We need the first gear of a small switch pusher, fixed to a gear motor's shaft and driving a 10-tooth brass gear of module 0.6, 20° and shift 0.3 at 7.6 mm between centres. The shaft is 3 mm in diameter with a flat at 2.5 mm; the flat starts 0.1 mm outside the motor's mounting plate and is 1.5 mm long. A plastic cover lies 1.8 mm from that plate, the motor gives 60 N mm steadily and 80 N mm at its current limit, and the arm, whose rack meshes with the same brass gear, should move 4.2 mm for each radian of the shaft. It runs greased, indoors, and 200,000 are made each year.

A travel of 4.2 mm per radian means a pitch radius of 4.2 mm, so 14 teeth at module 0.6. The width is 1.5 mm, the full length of the flat, which leaves 0.1 mm to the plate and 0.2 mm to the cover.

The bore decides the material. At 80 N mm, half of the shaft's flat, about 1.1 × 1.5 mm, carries some 107 N: 64 MPa on average and about twice that at the edge. A plastic bore would give way, so the pinion is 420 stainless steel.

Metal injection moulding forms the teeth and the D bore together, which suits 200,000 a year better than cutting both. The bore has 0.025 mm of room for a drop of epoxy that keeps the pinion on; the flat carries the torque. A profile shift of 0.4 avoids undercut at 14 teeth and suits the given centre distance.

The part in CadQuery (millimetres):

```python
"""Pinion."""

import math
import cadquery as cq

MODULE = 0.6
PRESSURE_ANGLE = 20
BACKLASH = 0.1
PITCH = math.pi * MODULE
PINION_TEETH = 14
PINION_SHIFT = 0.4
PINION_WIDTH = 1.5
SHAFT_D = 3.0
SHAFT_FLAT = 2.5
GLUE_GAP = 0.025


def gear_outline(teeth, shift):
    """An involute gear with a tooth on +x."""
    r = teeth * MODULE / 2
    angle = math.radians(PRESSURE_ANGLE)
    base, tip, root = r * math.cos(angle), r + (1 + shift) * MODULE, r - (1.25 - shift) * MODULE
    thick = PITCH / 2 + 2 * shift * MODULE * math.tan(angle) - BACKLASH / 2

    def polar(radius, turn):
        return radius * math.cos(turn), radius * math.sin(turn)

    def flank(radius, middle, side):
        roll = math.acos(min(base / radius, 1))
        turn = middle + side * (thick / 2 / r + math.tan(angle) - angle - math.tan(roll) + roll)
        return polar(radius, turn)

    radii = [base + (tip - base) * (k / 4) ** 1.5 for k in range(5)]
    outline = cq.Workplane("XY").moveTo(*flank(root, 0, -1))
    for k in range(teeth):
        here, following = 2 * math.pi * k / teeth, 2 * math.pi * (k + 1) / teeth
        outline = (
            outline.lineTo(*flank(base, here, -1))
            .spline([flank(radius, here, -1) for radius in radii[1:]], includeCurrent=True)
            .threePointArc(polar(tip, here), flank(tip, here, 1))
            .spline([flank(radius, here, 1) for radius in radii[-2::-1]], includeCurrent=True)
            .lineTo(*flank(root, here, 1))
            .threePointArc(polar(root, (here + following) / 2), flank(root, following, -1))
        )
    return outline.close()


# D bore for the N20 shaft: the flat carries the torque, a drop of epoxy keeps it on
flat = (
    cq.Workplane("XY")
    .box(SHAFT_D, SHAFT_D, PINION_WIDTH, centered=(True, False, False))
    .translate((0, SHAFT_FLAT - SHAFT_D / 2 + GLUE_GAP, 0))
)
bore = cq.Workplane("XY").circle(SHAFT_D / 2 + GLUE_GAP).extrude(PINION_WIDTH).cut(flat)

pinion = gear_outline(PINION_TEETH, PINION_SHIFT).extrude(PINION_WIDTH).cut(bore)

result = pinion
```
